Springs help a robot's shoulder carry its arm; you design the vessel that holds them. Datum: the middle of its swing axis, x along the rod, positive away from the arm.

It swings up to 20° either way between two brackets whose faces stand at ±159 mm, on spherical bearings 55 mm in outside diameter and 20 wide, whose inner rings are 25 wide. A 40 mm rod leaves toward the arm, and its eye comes back as far as x = -324. The rod runs in two bushes, 44 mm outside and 40 long, behind a 50 x 7 wiper. Inside, the rod pulls a seat 256 mm across against nested springs, the largest 256 mm outside, the smallest 104 inside. They stand on a floor at x = -288. The seat's back reaches x = 173. A 10 mm lid closes the rear with eight M8 screws. While the rod's eye is unpinned, the springs press the seat onto this lid with 12 kN.

The springs press with 30 kN at full stroke, and work through two million picks a year. Hose water outside. Sixty a year.

At 60 a year, a round vessel with side bosses and an inner guide is one sand casting round one core; welded, it would be five pieces to align. Ductile iron stands the pulsing load. The mould draws along the front face and the rear rim for 149 mm to either side, and square ends would tear its sand. So both are cast with 1.5° of draft, which adds 4 mm in the middle to their 3 mm of stock, and are faced off to x = -308 and x = 175.

The bore is 264 mm, 4 mm clear of the springs all round. The wall is 17 mm, set by the lid: an M8 thread in the middle of the rim keeps 4.5 mm on each side. The rim lies at x = 175, 2 mm behind the seat's last place. With the eye unpinned, each of the eight threads holds 1.5 kN, which is little for an M8; but the lid's screws may come out only while the eye is pinned, or under a press, or the springs throw the lid.

The floor is 20 mm thick and ends at x = -308, 16 mm short of the rod's eye. From it a guide 76 mm across reaches back inside the smallest spring. It is 128 mm long overall, so the two bushes sit 80 mm apart between centres and hold the rod straight without lengthening the pot.

Each side boss takes 15 kN. Its face stands at 156 mm, 3 mm from the bracket, and its bearing seat is bored 20 mm deep against a shoulder, with a light press.

CAD program (CadQuery, mm):

```python
"""Balancer pot."""

import math
import cadquery as cq

DRAFT = 1.5
LEAD_IN = 1
CUP_PRESS = 0.03
PITCH = {3: 0.5, 4: 0.7, 6: 1, 8: 1.25, 10: 1.5, 12: 1.75, 16: 2, 20: 2.5}
TAP_DRILL = {3: 2.5, 4: 3.3, 6: 5, 8: 6.8, 10: 8.5, 12: 10.2, 16: 14, 20: 17.5}
CLAMP_D = 6.8  # holes by which castings are screwed to the machine's table
POINT = 0.3  # height of a drill's point, in diameters
HOLE_PLUG = (8, 10)  # shuts a clamping hole that leads indoors
POT_R, POT_BORE, POT_FRONT, POT_REAR, POT_FLOOR = 149, 264, -308, 175, 20
POT_BOSS_Y, TRUNNION_WAY = 156, 50
TRUNNION_BEARING = (35, 55, 25, 20, 47)
LID_PCD = 281
POT_CLAMPS = ((50, -12), (34, 36), (-8, -50))
ROD_BUSH = (44, 40)
WIPER = (40, 50, 7)
GUIDE_L = 128
GUIDE_R = 38


def ring(count, pcd, start=0.0, centre=(0, 0)):
    """Places on a bolt circle."""
    turns = [math.radians(start + 360 * k / count) for k in range(count)]
    return [(centre[0] + pcd / 2 * math.cos(a), centre[1] + pcd / 2 * math.sin(a)) for a in turns]


def turned(plane, *profile, at=(0, 0)):
    """Revolves a profile of (radius, height) about the plane's normal."""
    lump = cq.Workplane("XZ").polyline(profile).close().revolve(360, (0, 0, 0), (0, 1, 0))
    return cq.Workplane(obj=lump.val().moved(plane.location * cq.Location((at[0], at[1], 0))))


def sink(plane, places, *steps, lead=0.0, point=False):
    """Stepped holes (diameter, depth) along the plane's normal."""
    profile, last = [(0, 0)], 0
    for d, depth in steps:
        profile += [(d / 2 + lead, 0), (d / 2, lead)] if lead and not last else [(d / 2, last)]
        profile.append((d / 2, depth))
        last = depth
    profile.append((0, last + POINT * steps[-1][0] * point))
    return cq.Compound.makeCompound([turned(plane, *profile, at=p).val() for p in places])


def tapped(plane, places, size, depth):
    """Blind threads, drilled three pitches deeper."""
    return sink(plane, places, (size, depth), (TAP_DRILL[size], depth + 3 * PITCH[size]), point=True)


LID_BOLTS = ring(8, LID_PCD, 22.5)

# planes on the machined faces, with their normals into the pot
front = cq.Plane((POT_FRONT, 0, 0), (0, 1, 0), (1, 0, 0))
rear = cq.Plane((POT_REAR, 0, 0), (0, 1, 0), (-1, 0, 0))
sides = [cq.Plane((0, s * POT_BOSS_Y, 0), (1, 0, 0), (0, -s, 0)) for s in (1, -1)]

# skin, with the trunnion bosses
pot = cq.Workplane(front).circle(POT_R).extrude(POT_REAR - POT_FRONT).faces("<X").chamfer(3)
boss_h = POT_BOSS_Y - 100
boss_r = 56 - boss_h * math.tan(math.radians(DRAFT))
for plane in sides:
    pot = pot.union(turned(plane, (0, 0), (boss_r, 0), (56, boss_h), (0, boss_h)))

# room around the rod's guide
length = POT_REAR - POT_FRONT + 100
rooms = (
    turned(
        front,
        (0, GUIDE_L),
        (GUIDE_R - 2, GUIDE_L),
        (GUIDE_R, POT_FLOOR),
        (POT_BORE / 2, POT_FLOOR),
        (POT_BORE / 2, length),
        (0, length),
    )
    .edges(cq.selectors.RadiusNthSelector(0))
    .fillet(3)
    .faces("<X")
    .edges(cq.selectors.RadiusNthSelector(-1))
    .fillet(5)
    .faces("<X")
    .edges(cq.selectors.RadiusNthSelector(0))
    .fillet(4)
)
pot = pot.cut(rooms)

# holes
pot = pot.cut(tapped(rear, LID_BOLTS, 8, 18))
pot = pot.cut(sink(front, [(0, 0)], (WIPER[1], WIPER[2]), (ROD_BUSH[0], GUIDE_L + 1), lead=LEAD_IN))
pot = pot.cut(sink(front, POT_CLAMPS, (HOLE_PLUG[0], HOLE_PLUG[1] + 3), (CLAMP_D, POT_FLOOR + 1)))
for plane in sides:
    pot = pot.cut(
        sink(plane, [(0, 0)], (TRUNNION_BEARING[1] - CUP_PRESS, TRUNNION_BEARING[3]), (TRUNNION_WAY, 30), lead=LEAD_IN)
    )

result = pot
```
